The idler wheel of a chain conveyor turns on this fixed axle, which also slides to tension the chain. Distances are from the wheel's centre.

- Two 6004 bearings (bore 20, 12 wide) sit from 0.9 to 12.9 on each side. Their inner rings stand still and must slide on by hand.
- Plates stand from 20 to 23 on each side, with slots 20.2 high in which the axle's ends slide.
- A tension screw, M5, meets the axle at 31 on each side, square to it, and pulls it along the slots.
- The chain pulls at right angles to the axle: about 300 N when tensioned, 2.7 kN if its return run jams.

Dry hall, with some chain oil. Make 600 a year.

Bearings and slots both point to one plain bar of about 20 mm, so the axle is turned from C45, ground and blackened, with no welded or bolted ends.

The ends are 19.8 across, which gives 0.4 in the slots. Only the middle 24.8 mm is a bearing seat, at 19.985, with short tapers leading up to it. The bearings pass freely over the ends and slide onto the seat.

The M5 threads are tapped straight through the bar at ±31, which gives almost 20 mm of thread and needs no separate nut. The bar is 76 long, so 7 mm remain beyond each screw's centre.

Strength doesn't settle the size. In a jam each screw takes 1,345 N, 24 mm outside the bearing's middle: 32 N m, or 41 MPa.

The model, in FreeCAD:

```python
"""Idler axle."""

import FreeCAD as App
import Part
from FreeCAD import Vector

RAIL_W = 40
FLANGE_HOLE_X = 11
IDLER_BEARING = (20, 42, 12, 27)  # 6004
LEAD_IN = 0.5
INNER_RING_PLAY = 0.015  # g6 seat: the inner rings stand still and slide on
SHIM_T = 1.8
IDLER_BEARING_OUT = SHIM_T / 2 + IDLER_BEARING[2]
AXLE_D = 19.8
AXLE_L = 76
AXLE_SEAT_D = IDLER_BEARING[0] - INNER_RING_PLAY
AXLE_SEAT_L = 2 * (IDLER_BEARING_OUT - LEAD_IN)
TENSION_X = RAIL_W / 2 + FLANGE_HOLE_X


axle = Part.makeCylinder(AXLE_D / 2, AXLE_L, Vector(0, 0, -AXLE_L / 2))
rims = [e for e in axle.Edges if isinstance(e.Curve, Part.Circle)]
axle = axle.makeChamfer(LEAD_IN, rims)

# Seat for two 6004 bearings, with a lead-in at each end
seat = [Part.makeCylinder(AXLE_SEAT_D / 2, AXLE_SEAT_L, Vector(0, 0, -AXLE_SEAT_L / 2))]
for side in (-1, 1):
    seat.append(Part.makeCone(AXLE_SEAT_D / 2, AXLE_D / 2, LEAD_IN,
                              Vector(0, 0, side * AXLE_SEAT_L / 2), Vector(0, 0, side)))
axle = axle.multiFuse(seat).removeSplitter()

for side in (-1, 1):
    hole = Part.makeCylinder(5 / 2, 2 * AXLE_D, Vector(-AXLE_D, 0, side * TENSION_X), Vector(1, 0, 0))  # M5
    axle = axle.cut(hole)

result = axle
Part.show(result)
```
